- Sits on a stepper's shaft and swings the slotted lever of an injection valve by 60°, to and fro.
- At each end of the swing, force from the lever must not be able to turn the motor.
- Datum: motor axis, in the lever's rear face; distances run toward the motor.
- The valve's axis is parallel, 20 away; its shaft ends at 1.
- Motor shaft: 5 mm with a flat, reaching forward to 2. The motor's bracket begins at 13.
- A bought-in bearing runs in the lever's slot on a pin, whose 4 mm shank, 6 long, is to be pressed in from the front; its shoulder lies at 3.
- Torque: 0.45 N m peak, at up to 1,700°/s.
- Dry, indoors.
- Make 3,000 a year.

Low inertia matters, because each switching lasts a fraction of a second, so the crank is a small aluminium disc. Its round outside and bore come off a lathe; two holes are added in a jig.

The pin's radius follows from the swing. The lever reaches its end where the crank stands square to the slot, so r = 20 × sin 30° = 10 mm. There the slot's push points through the motor's axis and cannot turn it.

The disc is 28 mm across, which leaves 2 mm of metal outside the 4 mm pin hole. It is 7 mm thick: the 6 mm shank is held over its whole length, and 3 mm remain to the bracket. At 0.45 N m the pin carries 45 N in mid-swing.

The 5 mm bore is reamed. An M3 set screw comes in radially from the side opposite the pin and bears on the shaft's flat, so it can be reached with the pin in place.

The part in FreeCAD (millimetres):

```python
"""Valve crank. Origin on the motor's axis, in the disc's rear face, which lies at 10 from the brief's datum; z runs toward the lever."""

import FreeCAD as App
import Part
from FreeCAD import Vector

CRANK_R = 10
CRANK_D, CRANK_T = 28, 7


def make_valve_crank():
    disc = Part.makeCylinder(CRANK_D / 2, CRANK_T)
    rims = [e for e in disc.Edges if isinstance(e.Curve, Part.Circle)]
    disc = disc.makeChamfer(0.5, rims)

    bore = Part.makeCylinder(5 / 2, CRANK_T + 2, Vector(0, 0, -1))
    pin_hole = Part.makeCylinder(4 / 2, CRANK_T + 2, Vector(CRANK_R, 0, -1))
    # The radial hole starts outside the rim and ends inside the bore
    radial_hole = Part.makeCylinder(3 / 2, CRANK_D / 2, Vector(-CRANK_D / 2 - 1, 0, CRANK_T / 2), Vector(1, 0, 0))
    return disc.cut(bore).cut(pin_hole).cut(radial_hole)


result = make_valve_crank()
Part.show(result)
```
